A carbon brush under a rotating welding table picks up 200 A. Design its holder; 600 a year, one each. Heights are given below the table's underside, depths from the face of an upright insulating plate, 48 mm wide, on which the holder is mounted.

The brush is 25 × 32 mm and 40 mm tall, with its four upright corners chamfered 4 mm. Its centre is 26 mm from the plate on the plate's centreline, and it is turned 45 degrees so that its long side follows the track. It slides upward by 10 mm as it wears. A 14 mm spring under it stands on a floor 59.7 mm down and pushes with 32 N. Two 5 mm braids leave one of its 25 mm wide faces side by side, 5 mm above the brush's foot, and run to a lug on an M8 stud that the holder carries. The first 14.7 mm are kept free for bolt ends that sweep past; other screw heads begin 90 mm down. Spatter falls here.

The brush must slide freely, stay square to its track and go in from above with its braids on. I mill the holder from 6061 flat bar, which cuts quickly and does not rust onto the brush.

The block is 44 mm wide, 48 mm deep and 59 mm high, with its top level with the 14.7 mm limit. A window cut from the front leaves a back, a 16 mm foot and a 20 mm box at the top. The box guides the brush in a way of 25.3 × 32.3 mm. A 13 mm slot through the box wall lets the braids in from above and lets them rise as the brush wears.

A shallow 14.5 mm seat keeps the spring central, and the foot has an M8 thread for the stud. The turned way brings one corner close to the back face, so the two M5 mounting threads sit 8 mm off centre.

CAD program (CadQuery, mm):

```python
"""Brush holder. The slot in the box lets the braids in from above, and follow the brush as it wears.

The part stands with z = 0 at its foot, 73.7 mm below the table's underside, and z upward; y = 0 is the plate's face, and y runs away from the plate.
TABLE_TOP, TABLE_UNDER, INSULATOR_Z, HOLDER_Z and the heights in HOLDER_SCREWS count upward from the bench that the machine stands on.
"""

import cadquery as cq

PITCH = {3: 0.5, 4: 0.7, 5: 0.8, 6: 1, 8: 1.25}
TABLE_TOP = 407
TABLE_T = 9.3  # ground plate, as the table is too large for the lathe
TABLE_UNDER = TABLE_TOP - TABLE_T
BOLT_ROOM = 14.7  # free under the slots for an M8 nut, its washer and the bolt's end
INSULATOR_Z = (292, TABLE_UNDER - BOLT_ROOM)
HOLDER_SCREWS = [(8, 352), (8, 372)]
BRUSH_W = 25
BRUSH_T = 32
BRUSH_Y, BRUSH_TURN, BRUSH_WAY, BRAID_MOUTH = 26, -45, 30, 21  # the brush's long side lies along its track
HOLDER_W, HOLDER_DEPTH, HOLDER_Z, HOLDER_BACK, HOLDER_FOOT, HOLDER_BOX = 44, 48, 324, 16, 16, 20
HOLDER_H = INSULATOR_Z[1] - HOLDER_Z
BRAID_SLOT = 13
SPRING_D = 14
SPRING_SEAT = 2
LUG_Z = 7
UP = (0, 0, 1)
DOWN = (0, 0, -1)


def blind_tapped(d, depth, at, normal=UP):
    """A blind tapped hole with its drill point. It runs along +y, or along -y if the profile's normal is DOWN."""
    r = round(d - PITCH[d] + 0.01, 1) / 2
    drilled = depth + 1.6 * PITCH[d]
    return (
        cq.Workplane(cq.Plane(origin=at, xDir=(1, 0, 0), normal=normal))
        .polyline([(0, 0), (d / 2, 0), (d / 2, depth), (r, depth), (r, drilled), (0, drilled + 0.36 * r)])
        .close()
        .revolve(360, (0, 0), (0, 1))
    )


def brush_way():
    """The brush's pocket and the braids' slot, turned to the track."""
    way = (
        cq.Workplane("XY", origin=(0, 0, HOLDER_H - BRUSH_WAY))
        .rect(BRUSH_W + 0.3, BRUSH_T + 0.3)
        .extrude(BRUSH_WAY)
        .edges("|Z")
        .fillet(4.5)
    )
    box_floor = cq.Workplane("XY", origin=(0, 0, HOLDER_H - HOLDER_BOX))
    slot = box_floor.center(0, BRAID_MOUTH / 2).rect(BRAID_SLOT, BRAID_MOUTH).extrude(HOLDER_BOX)
    mouth = (
        cq.Workplane("XY", origin=(0, (BRAID_MOUTH + BRUSH_T) / 2, HOLDER_H - HOLDER_BOX))
        .rect(BRUSH_W, BRUSH_T - BRAID_MOUTH)
        .extrude(HOLDER_BOX)
    )
    return way.union(slot).union(mouth).rotate((0, 0, 0), UP, BRUSH_TURN).translate((0, BRUSH_Y, 0))


# side profile: back, foot and box
part = (
    cq.Workplane("YZ")
    .polyline([
        (0, 0),
        (HOLDER_DEPTH, 0),
        (HOLDER_DEPTH, HOLDER_FOOT),
        (HOLDER_BACK, HOLDER_FOOT),
        (HOLDER_BACK, HOLDER_H - HOLDER_BOX),
        (HOLDER_DEPTH, HOLDER_H - HOLDER_BOX),
        (HOLDER_DEPTH, HOLDER_H),
        (0, HOLDER_H),
    ])
    .close()
    .extrude(HOLDER_W / 2, both=True)
    .cut(brush_way())
)

spring_seat = (
    cq.Workplane("XY", origin=(0, BRUSH_Y, HOLDER_FOOT - SPRING_SEAT))
    .circle((SPRING_D + 0.5) / 2)
    .extrude(SPRING_SEAT)
)
part = part.cut(spring_seat).cut(blind_tapped(8, 12, (0, HOLDER_DEPTH, LUG_Z), DOWN))
for x, z in HOLDER_SCREWS:
    part = part.cut(blind_tapped(5, 11, (x, 0, z - HOLDER_Z)))

result = part
```
